The thin upper skin of a drone's outer wing is pressed lengthwise in a pull-up and would buckle between ribs that stand up to 230 mm apart, so it needs a support along the span, 36 mm behind the leading edge. There the skin's inner face lies 22.8 mm above the chord line at the root and 15.7 mm at the outer end, and bows about 0.4 mm above a straight line between; the root rib fills the first 6 mm of the span, the wing tip's lip begins at 1,110 mm, and the ribs between can be notched from above. A 12 mm spar tube runs 48 mm behind the leading edge in the outer part, and with one in each wing the need is 240 a year.

The skin must be held to its curve. Straight stock would follow it too: about 0.02 N at mid-length bends such a strip by the 0.4 mm of bow, and it weighs 0.14 N. I still cut the strip to the curve, so that it lies in its notches unstrained. Laser-cut plywood gives that without a tool.

The cut leaves the top edge square, while the skin rises aft across it, by 0.57 mm at the root and 0.26 mm at the outer end. So the glue line is 0.13 mm at the front of the edge, but opens at the back to 0.7 mm at the root and 0.4 mm at the outer end. That is too much for a thin glue; the strip must be bonded to the skin with a gap-filling one.

The strip stands on edge, 2 mm thick and 9 mm deep. Its second moment is 2 x 9³ / 12 = 121 mm⁴; the same strip laid flat would have 6. It weighs only about 14 g, and at 2 mm thick it keeps 5 mm from the spar tube.

The lower edge runs parallel to the upper, so every rib it crosses gets a notch of the same depth. The strip starts 0.5 mm beyond the root rib and stops 1 mm short of the tip's lip, so it drops in from above before the skin closes.

CAD program (build123d, mm):

```python
"""Stringer 1, drawn lying on its side: x runs out along the span from the wing's root, y up from the chord line, and z aft from the strip's front face, which lies 35 mm behind the leading edge."""

import math
from build123d import *

X, Y, Z = Vector(1, 0, 0), Vector(0, 1, 0), Vector(0, 0, 1)
SIDE = Plane(origin=(0, 0, 0), x_dir=X, z_dir=-Y)  # sketches in x and z
SKIN = 0.8
BOND = 0.1
PLY = 3
THICK_PLY = 6
INCIDENCE = 2
ROOT_CHORD = 320
TIP_CHORD = 175
PANEL = 1120
STRINGERS, STRINGER_T, STRINGER_H = (36, 92, 130, 170, 210), 2, 9
EDGE = 0.8  # half the trailing edge
AILERON_AT = 0.8


def along(at, way, x_dir=None):
    """A place whose z points the given way."""
    return Plane(origin=at, x_dir=x_dir, z_dir=way).location


def spot(place, *point):
    return (place * Pos(*point)).position


def heading(place, way):
    return spot(place, way) - place.position


def arch(f, chord, height, crest, straight):
    """Height of a convex surface at the fraction f of the chord: round nose, crest, and a straight run to the trailing edge."""
    if f < crest:
        s = math.sqrt(f / crest)
        return (height * chord + EDGE) * (1.15 * s + 0.7 * s ** 2 - 0.85 * s ** 3)
    fall = lambda g: (min(g, straight) - crest) ** 2 + 2 * (straight - crest) * max(g - straight, 0)
    return height * chord * (1 - fall(f) / fall(1)) + EDGE


class Panel:
    """A lifting surface along y. nose, end and hinge: x at y = 0 and sweep. The wing is 12 % thick and flat below; the tail is symmetric."""

    def __init__(self, nose, end, hinge, cambered):
        self.nose, self.end, self.hinge = (lambda y, line=line: line[0] + line[1] * y for line in (nose, end, hinge))
        self.cambered = cambered
        self.straight = {1: 0.72, -1: 0.14} if cambered else {1: 0.62, -1: 0.62}

    def height(self, f, chord, side):
        if not self.cambered:
            return side * arch(f, chord, 0.06, 0.3, self.straight[side])
        if side > 0:
            return arch(f, chord, 0.097, 0.33, self.straight[side])
        return -(EDGE + chord * (1 - f) * math.tan(math.radians(INCIDENCE))) * math.sqrt(1 - (1 - min(f / self.straight[side], 1)) ** 2)

    def z(self, x, y, side, wall=0.0):
        chord = self.end(y) - self.nose(y)
        return self.height((x - self.nose(y)) / chord, chord, side) - side * wall

    def profile(self, chord, wall=0.0, thin=1.0):
        """The section as a flat face, nose at the origin; with a wall, the room inside."""
        curve = lambda s: Vector(chord * s * s, thin * self.height(s * s, chord, 1 if s > 0 else -1))
        point = lambda s: curve(s) + (curve(s + 1e-4) - curve(s - 1e-4)).normalized().cross(Z) * wall
        low, high = -math.sqrt(self.straight[-1]), math.sqrt(self.straight[1])
        steps = [low * k / 9 for k in range(9, 0, -1)] + [high * k / 14 for k in range(15)]
        last = math.sqrt(1 - (1 + (wall - 0.7) * 10) / chord) if wall > 0 else 1
        nose = Edge.make_spline([point(s) for s in steps], parameters=steps)
        tail = [point(high), point(last) - X * min(wall, 0), point(-last) - X * min(wall, 0), point(low)]
        return Face(Wire([nose, *(Edge.make_line(a, b) for a, b in zip(tail, tail[1:]))]))

    def section(self, y, wall=0.0, thin=1.0):
        return Pos(self.nose(y), y) * (SIDE * self.profile(self.end(y) - self.nose(y), wall, thin))

    def solid(self, y0, y1, wall=0.0):
        return Solid.make_loft([self.section(y, wall).outer_wire() for y in (y0, y1)], ruled=True)

    def place(self, x, y, side):
        """A place on the surface, z outward."""
        here, aft, out = (Vector(a, b, self.z(a, b, side)) for a, b in ((x, y), (x + 0.1, y), (x, y + 0.1)))
        return along(here, (aft - here).cross(out - here) * side)

    def hinge_point(self, y):
        return Vector(self.hinge(y), y, self.z(self.hinge(y), y, 1))

    def hinge_place(self, y):
        """On the hinge: y along it, z square to the upper surface."""
        way = self.hinge_point(y + 100) - self.hinge_point(y)
        up = (Vector(self.end(y), y, EDGE) - self.hinge_point(y)).cross(way)
        return along(self.hinge_point(y), up, way.cross(up))

    def horn_place(self, y):
        """Under the hinge, level with the servo's shaft: y along the hinge, x along the pushrod."""
        way = self.hinge_point(y + 100) - self.hinge_point(y)
        aft = way.cross(heading(Rot(Y=-INCIDENCE), Z) if self.cambered else Z)
        drop = self.hinge_point(y).Z - (self.z(self.hinge(y), y, -1) + 10.2 if self.cambered else 0)
        return along(self.hinge_point(y), aft.cross(way), aft) * Pos(Z=-drop)

    def web_place(self):
        """The rear web's frame: x along the hinge, y up, z aft."""
        way = Vector(self.hinge(1) - self.hinge(0), 1)
        return along((self.hinge(0) - 1, 0, 0), way.cross(Z), way) * Pos(Z=-PLY)


TAPER = (TIP_CHORD - ROOT_CHORD) / PANEL
wing = Panel((0, 0), (ROOT_CHORD, TAPER), (AILERON_AT * ROOT_CHORD, AILERON_AT * TAPER), True)
WING_INSIDE = (THICK_PLY + 0.5, PANEL - 11)


def stringer_top(panel, x, y):
    return min(panel.z(x + side * STRINGER_T / 2, y, 1, SKIN + 1.3 * BOND) for side in (-1, 1))


number = 1

x, y0 = STRINGERS[number - 1], WING_INSIDE[0]
y1 = min(WING_INSIDE[1], round((x + 6 - wing.hinge(0)) / (AILERON_AT * TAPER)))
top = [(y, stringer_top(wing, x, y)) for y in (y0 + (y1 - y0) * k / 8 for k in range(9))]
bottom = [(y, z - STRINGER_H) for y, z in top]
with BuildPart() as part:
    with BuildSketch():
        with BuildLine():
            Spline(*top)
            Line(top[-1], bottom[-1])
            Spline(*bottom[::-1])
            Line(bottom[0], top[0])
        make_face()
    extrude(amount=STRINGER_T, dir=Z)

result = part.part
```
